Under the deck of a swinging machine's base, a 22 mm cable bundle has to be held exactly on the vertical swing axis, so that the twist above, 170° each way, never reaches the bends below. Measured from that axis and the deck's machined underside, two M5 threads, 11 deep, lie 31 mm out, one 4 mm to one side and the other 16 mm to the other. The bundle sits in a bought lined clip, 15 wide, whose middle is to be 16.5 below the deck; the clip's seat lies 14 from the bundle's axis and its M6 screw 21 aside, on the same side as the farther thread. The load is the bundle's weight and its twist. The place is dry but dusty, and 200 are needed yearly.

A light load between two faces at right angles calls for an angle of 3 mm S235, laser cut, bent once and zinc plated.

The foot lies against the deck and the leg hangs 30 down, with its face 14 from the axis, so the clip puts the bundle on centre without packing. The bend is 6 outside. The clip begins 9 below the deck and therefore lies on flat metal.

The foot is 26 deep with two 5.5 holes 17 from the leg's face, which leaves their screw heads clear of the inside bend. The width of 46 covers both screws and the clip's, with 8 mm from the M6 thread's centre to the edge. That thread is tapped straight into the sheet, after bending and in a jig, because its distance from the foot sets the clip's height. The free corners are rounded 4, since leads pass close by.

The part in CadQuery (millimetres):

```python
"""Deck bracket. The deck's underside is y = 0 and y runs down; the clip's seat is z = 0, and the swing axis lies at x = 6, z = -14."""

import cadquery as cq

CLEAR = {3: 3.4, 4: 4.5, 5: 5.5, 6: 6.6, 8: 9, 10: 11}

DECK_UNDER = 72
CLIP_EAR = 10
BRACKET_THICK, BRACKET_FOOT, BRACKET_CORNER, BRACKET_SCREW_AT = 3, 26, 4, 17
HARNESS = 22
HARNESS_CLIP_Z = (54.5, 375)
DECK_PAD_Z = DECK_UNDER - 1
DECK_BRACKET_ASIDE = 6
DECK_CLIP = (DECK_BRACKET_ASIDE, DECK_PAD_Z - HARNESS_CLIP_Z[0])
WIDE, LONG = 46, 30  # its foot bears on y = 0, its long leg runs along y
SCREWS = [(-10, BRACKET_SCREW_AT), (10, BRACKET_SCREW_AT)]  # in its foot
CLIP_THREAD = 6  # for a harness clip in the long leg

t = BRACKET_THICK

# bent sheet
bracket = (
    cq.Workplane("YZ")
    .moveTo(2 * t, 0)
    .lineTo(LONG, 0)
    .lineTo(LONG, t)
    .lineTo(2 * t, t)
    .tangentArcPoint((t, 2 * t), relative=False)
    .lineTo(t, BRACKET_FOOT)
    .lineTo(0, BRACKET_FOOT)
    .lineTo(0, 2 * t)
    .tangentArcPoint((2 * t, 0), relative=False)
    .close()
    .extrude(WIDE / 2, both=True)
    .edges("(|Z and >Y) or (|Y and >Z)")
    .fillet(BRACKET_CORNER)
)

# screw holes in the foot
bracket = bracket.cut(
    cq.Workplane("XZ").pushPoints(SCREWS).circle(CLEAR[5] / 2).extrude(-t)
)

# the clip's thread in the long leg
bracket = bracket.cut(
    cq.Workplane("XY")
    .center(DECK_CLIP[0] - HARNESS / 2 - CLIP_EAR, DECK_CLIP[1])
    .circle(CLIP_THREAD / 2)
    .extrude(t)
)

result = bracket
```
